A long rod pulls the thumb of a wooden hand from a crank near the wrist, with up to 39 N. With x toward the wrist from the thumb's drive pin, that pin stands 5.2 mm beside the rod's mid-plane on a clip, whose 3.2 × 3 mm tab seats at x = −0.8 mm and whose rear leg, from 13.4 to 16.6 mm, has a lip that hooks 2 mm further back behind the rod; at x = 261.2 mm two crank plates, 3 mm thick and 6 mm apart, one above and one below, each offer a 5.6 mm eye. A rubber band of 2 × 1.5 mm strands holds at x = 111 mm, 4.8 mm above the axis, and pulls toward the thumb; a frame plate lies 6.5 mm above the axis near the crank, and 3,000 rods are needed a year.

Stood on edge, a strip of 3 mm birch plywood can end in its own two trunnions, one up and one down, so the crank needs no loose pin. Laser cutting makes the rod in one piece, 271 mm long.

The trunnions are 4.2 mm wide and 5.16 mm over their corners, in 5.6 mm eyes. The neck between the crank plates is 5.2 mm high in a 6 mm gap, which leaves room to rock.

Near the crank a frame plate limits the rod to 6.5 mm above its axis, so it is 10.4 mm high. The offset pin bends it sideways. At the first ornamental slits 6 mm of wood is left: 39 × 4.8 / (6 × 3² / 6) = 21 MPa, and 2 MPa of direct pull.

At the clip, a 3.1 mm slot grips the tab. A 6.2 mm slot passes the hooked leg, which is 5.2 mm with its lip. The band's hook rises well ahead of that plate, its nose toward the wrist.

The part in build123d (millimetres):

```python
"""Thumb rod."""

from functools import cache
from math import acos, asin, atan2, cos, degrees, hypot, radians, sin, sqrt, tan
from build123d import *

T = 3
THUMB_T = 4
GAP = 0.2  # between plies that turn on each other
PRESS = 0.1  # a joint grips on two cut edges, by this much; the kerf is set on a test strip of each batch of sheet
SLACK = 0.2  # room across the sheet's thickness in every mortise and slot: sheet 0.3 under to 0.2 over size fits
LEAD_IN = 0.4
SLIT = 2.2
TAB = 3.2
KEY = 4.2
WRIST_Z = 19
TRACE_PITCH = 42
LANE = T + 0.25
CLIP_SPAN = 15
CLIP_SLOT = 6.2
THUMB_AT, THUMB_YAW = (-194, 62.5, 22), 14
THUMB_LANE = LANE - T + THUMB_T
THUMB_TAIL, THUMB_TAIL_ANGLE = 14, 160  # the drive pin's distance and direction from the thumb's pivot
THUMB_CURL = 2
ROD_OFFSET, ROD_HOOK_X = 5.2, -86
SHAFT_X, SHAFT_Y = 77, 83
SHAFT_FLOAT = 0.7
CRANK_ANGLE, CRANK_ARM = 229, 20
CRANK_Z = WRIST_Z + GAP - SHAFT_FLOAT - 2 * T  # midway between the two crank plates


def polar(r, angle, centre=(0, 0)):
    return centre[0] + r * cos(radians(angle)), centre[1] + r * sin(radians(angle))


def heading(a, b):
    return degrees(atan2(b[1] - a[1], b[0] - a[0]))


def apart(a, b):
    return hypot(b[0] - a[0], b[1] - a[1])


def both_sides(points, axis):
    """Half an outline and its mirror image, with coordinate 0 or 1 negated."""
    return [*points, *[tuple(-v if k == axis else v for k, v in enumerate(p)) for p in reversed(points) if p[axis]]]


def polygon(corners):
    """A face through corners (x, y) or (x, y, radius)."""
    path = []
    for k, corner in enumerate(corners):
        p = Vector(*corner[:2])
        a, b = ((Vector(*corners[j % len(corners)][:2]) - p).normalized() for j in (k - 1, k + 1))
        if len(corner) == 2:
            path.append([p])
        else:
            r, half = corner[2], acos(a.dot(b)) / 2
            path.append([p + a * (r / tan(half)), p + (a + b).normalized() * (r / sin(half) - r), p + b * (r / tan(half))])
    edges = []
    for here, there in zip(path, path[1:] + path[:1]):
        edges += [Edge.make_three_point_arc(*here)] if len(here) == 3 else []
        edges += [Edge.make_line(here[-1], there[0])]
    face = Face(Wire(edges))
    return face if face.normal_at().Z > 0 else -face


def hull(a, ra, b, rb):
    """Two circles and the tangents between them."""
    way, flank = heading(a, b), degrees(acos((ra - rb) / apart(a, b)))
    back = Edge.make_three_point_arc(*(polar(ra, way + turn, a) for turn in (flank, 180, -flank)))
    front = Edge.make_three_point_arc(*(polar(rb, way + turn, b) for turn in (-flank, 0, flank)))
    return Face(Wire([back, Edge.make_line(back @ 1, front @ 0), front, Edge.make_line(front @ 1, back @ 0)]))


class Outline(BaseSketchObject):
    def __init__(self, *corners, rotation=0, mode=Mode.ADD):
        super().__init__(polygon(corners), rotation, mode=mode)


class Slit(BaseSketchObject):
    """A round-ended cut along a line of points."""

    def __init__(self, *points, width=SLIT):
        runs = [hull(a, width / 2, b, width / 2) for a, b in zip(points, points[1:])]
        super().__init__(runs[0].fuse(*runs[1:]) if runs[1:] else runs[0], mode=Mode.SUBTRACT)


class Mortise(BaseSketchObject):
    """Grips a tab or key of that width by its two cut edges, and clears its thickness."""

    def __init__(self, width=TAB, rotation=0, sheet=T):
        super().__init__(Face.make_rect(width - PRESS, sheet + SLACK), rotation, mode=Mode.SUBTRACT)


def spot(place, *point):
    return tuple((place * Pos(*point)).position)


def way(place, *direction):
    return tuple(Vector(spot(place, *direction)) - place.position)


def side_view(x, y, z, yaw=0):
    """An upright plane: x toward the wrist, y up."""
    return Pos(x, y, z) * Rot(0, 0, yaw) * Rot(90, 0, 0)


def link_plane(pin, eye, offset):
    """The upright plane of a link that runs through eye and stands offset beside pin, and the link's length."""
    plan, rise = apart(pin, eye), eye[2] - pin[2]
    run = sqrt(plan**2 - offset**2)
    yaw = heading(pin, eye) - degrees(asin(offset / plan))
    return side_view(*pin, yaw) * Pos(0, 0, -offset) * Rot(0, 0, degrees(atan2(rise, run))), hypot(run, rise)


THUMB = side_view(*THUMB_AT, THUMB_YAW) * Rot(0, 0, 90)
THUMB_BAR = THUMB * Rot(0, 0, THUMB_CURL)
CRANK = Pos(SHAFT_X, SHAFT_Y, CRANK_Z) * Rot(0, 0, CRANK_ANGLE)
ROD_PIN = spot(THUMB_BAR, *polar(THUMB_TAIL, THUMB_TAIL_ANGLE), THUMB_LANE)
ROD_EYE = spot(CRANK, CRANK_ARM, 0)
ROD, ROD_LENGTH = link_plane(ROD_PIN, ROD_EYE, ROD_OFFSET)
ROD_SKEW = THUMB_YAW - heading((0, 0), way(ROD, 1, 0, 0))
ROD_HOOK = (ROD_HOOK_X - ROD_PIN[0], 4.8)


def pin_foot(offset, skew):
    """Where the leaning pin of a clip meets its link."""
    return (T / 2 - offset) * tan(radians(skew))


CLIP_HEEL = CLIP_SPAN + TAB / 2 + 2 * GAP  # the rear edge of a link's slot, about which the link swings onto its clip


def clip_seats(offset, skew=0):
    with Locations((pin_foot(offset, skew), 0)):
        Mortise()
    with Locations((CLIP_HEEL - CLIP_SLOT / 2, 0)):
        Rectangle(CLIP_SLOT, T + SLACK, mode=Mode.SUBTRACT)


@cache
def make_thumb_rod():
    """Its rear end has two trunnions, which turn in the crank plates."""
    end, (hook, throat), neck, tip = ROD_LENGTH, ROD_HOOK, T - 2 * GAP, 2 * T - GAP
    tail = both_sides([(end - 12, 5.2), (end - 8, neck), (end - KEY / 2, neck), (end - KEY / 2, tip - LEAD_IN), (end - KEY / 2 + LEAD_IN, tip),
                       (end + KEY / 2 - LEAD_IN, tip), (end + KEY / 2, tip - LEAD_IN), (end + KEY / 2, neck), (end + 4.5, neck, 1)], 1)
    with BuildPart() as piece:
        with BuildSketch():
            Outline((-5.3, 4.2, 2), (9, 4.2), (18, 5.2), (hook - 20, 5.2), (hook - 16, throat - 1.2), (hook - 4, throat - 1.2),
                    (hook - 4, throat + 3.5, 2), (hook + 3, throat + 3.5, 1), (hook + 3, throat + 1.2, 0.5), (hook, throat + 1.2),
                    (hook, throat - 1.2), (hook + 7, throat - 1.2), (hook + 13, 5.2), *tail, (-5.3, -5.2, 2))
            clip_seats(ROD_OFFSET, ROD_SKEW)
            for k, x in enumerate(range(22, round(end) - 30, TRACE_PITCH // 2)):
                row = 2 if k % 2 else -2
                if hook - 38 < x < hook + 13:
                    Slit((x, -1), (x + 15, -1))
                else:
                    Slit((x, row), (x + 11, row), (x + 15, -row), (x + 17, -row))
                    Slit((x + 1, -row), (x + 8, -row))
        extrude(amount=T)
    return piece.part


result = make_thumb_rod()
```
